Three leads pass from a drone's potted speed controller into its hollow arm. This part seals them on the way.

- **Datum:** x = 0 in the middle plane, y aft from the rotor axis, z up from the unit's underside.
- **Leads:** 4 mm at x = ±4.7 and 2.6 mm at x = 0, all level at z = 9 inside; least bend radius 12 mm.
- **Window in the controller's tray:** a slot of 15.8 × 5.8 mm at its outer face, y = 40.6, centred on z = 9 and narrowing inward at 2° a side. The wall's inner face is at y = 36.3. Liquid potting is poured against it.
- **Clamp bore:** 30 mm across, axis at z = 19.5, in two halves that stand 0.5 mm apart on the tube. The upper half starts at a wall at y = 42.5, which leans aft by 2° to y = 43 at the top; the lower half starts at y = 43 and has no end wall, but the upper half's wall runs on down in front of it to z = 12.
- **Arm tube:** 30 mm outside, bore from 26 mm, cut end at y = 46.7, edge sharp.
- **Exposure:** spray chemicals, vibration, hosing.
- **Make:** 5,000 a year.

Level leads would hit the tube. At x = 4.7 and z = 9 a 4 mm lead reaches √(4.7² + 10.5²) + 2 = 13.5 mm from the tube's axis, and the bore's radius may be only 13 mm. So the bores turn up by 20° behind the tray, on a 12 mm radius, and the leads enter the tube about 0.7 mm clear of its edge.

One silicone moulding serves both seals, though the tube's needs sealant too. Its neck follows the window's taper, 0.15 mm oversize a side, and dams the potting. Its disc, 30.3 mm across and 4 mm thick, fills the clamp's bore and covers the end of the tube, which butts on it. The lead bores are 0.1 mm tight a side.

Alone, the disc doesn't seal the tube. Hosed water reaches their joint through the slits between the clamp's halves, and nothing presses the disc on the tube there: its front stands 0.2 mm off the wall, which ends at z = 12. So a 2 mm bead of neutral-cure silicone sealant is laid round the tube's end face just before the tube goes in. It sticks to tube and disc, both wiped clean, and so needs no squeeze. It cures for a day before the unit is hosed, and is cut and renewed whenever the arm comes off.

It is compression moulded along the leads and parted at the disc's rear face, clear of both sealing bands. The bent bores need pins from both mould halves, which meet in the disc; soft rubber strips off them.

CAD program (build123d, mm):

```python
"""Lead grommet. Its neck is squeezed in the cover's window and dams the potting; the arm tube butts on its disc, in a bead of silicone sealant."""

from math import radians, tan
from build123d import *

LEAD_IN = 0.3
CORE_DRAFT = 2
REAR_Y = 42.5
REBATE_REAR = 40.8
TUBE_D = 30
TUBE_Z = 19.5
COVER_PLAY = 0.2
TRAY_INSIDE = 4.5
WINDOW_W, WINDOW_H, LEAD_Z = 15.8, 5.8, 9  # the leads' way out of the tray
COVER_REAR = REBATE_REAR - COVER_PLAY
SUPPLY_X = 4.7
SUPPLY_Y = 30.3
SIGNAL_Y = 31.5
SUPPLY_LEAD_D = 4
SIGNAL_LEAD_D = 2.6
NECK_SQUEEZE, BORE_SQUEEZE, BUNG_T = 0.15, 0.1, 4  # squeezes are a side; the disc covers the end of the arm tube
LEAD_RISE, LEAD_BEND_R = 20, 3 * SUPPLY_LEAD_D  # behind the rear wall the grommet lifts the leads clear of the tube's cut end, in bores from 26 mm up


def lean(height, angle):
    return height * tan(radians(angle))


def lead_window(start, end, grow=0.0):
    """The leads' way through the cover's rear wall, between two planes of y; it widens outward."""
    grow += lean(end - COVER_REAR, CORE_DRAFT)
    with BuildPart() as window:
        with BuildSketch(Plane.XZ.offset(-end)):
            with Locations((0, LEAD_Z)):
                SlotOverall(WINDOW_W + 2 * grow, WINDOW_H + 2 * grow)
        extrude(amount=end - start, taper=CORE_DRAFT)
    return window.part


ARM_LEADS = [(-SUPPLY_X, SUPPLY_Y, SUPPLY_LEAD_D), (0, SIGNAL_Y, SIGNAL_LEAD_D), (SUPPLY_X, SUPPLY_Y, SUPPLY_LEAD_D)]  # where each leaves the board, and its diameter
GROMMET_FRONT, BUNG_Y = REBATE_REAR - TRAY_INSIDE, REAR_Y + 0.2
BUNG_REAR = BUNG_Y + BUNG_T


def rising_lead(x, y):
    """An arm lead's centre, on its slope behind the rear wall."""
    return x, y, LEAD_Z + lean(y - REAR_Y, LEAD_RISE)


with BuildPart() as grommet:
    add(lead_window(GROMMET_FRONT, BUNG_Y, NECK_SQUEEZE))
    chamfer(grommet.faces().sort_by(Axis.Y)[0].edges(), LEAD_IN)
    with BuildSketch(Plane.XZ.offset(-BUNG_Y)):
        with Locations((0, TUBE_Z)):
            Circle(TUBE_D / 2 + NECK_SQUEEZE)
    extrude(amount=-BUNG_T)
    for x, _, d in ARM_LEADS:
        with BuildLine() as lead:
            FilletPolyline((x, GROMMET_FRONT, LEAD_Z), rising_lead(x, REAR_Y), rising_lead(x, BUNG_REAR + d), radius=LEAD_BEND_R)
        with BuildSketch(Plane((x, GROMMET_FRONT, LEAD_Z), z_dir=(0, 1, 0))):
            Circle(d / 2 - BORE_SQUEEZE)
        sweep(path=lead.line, mode=Mode.SUBTRACT)

result = grommet.part
```
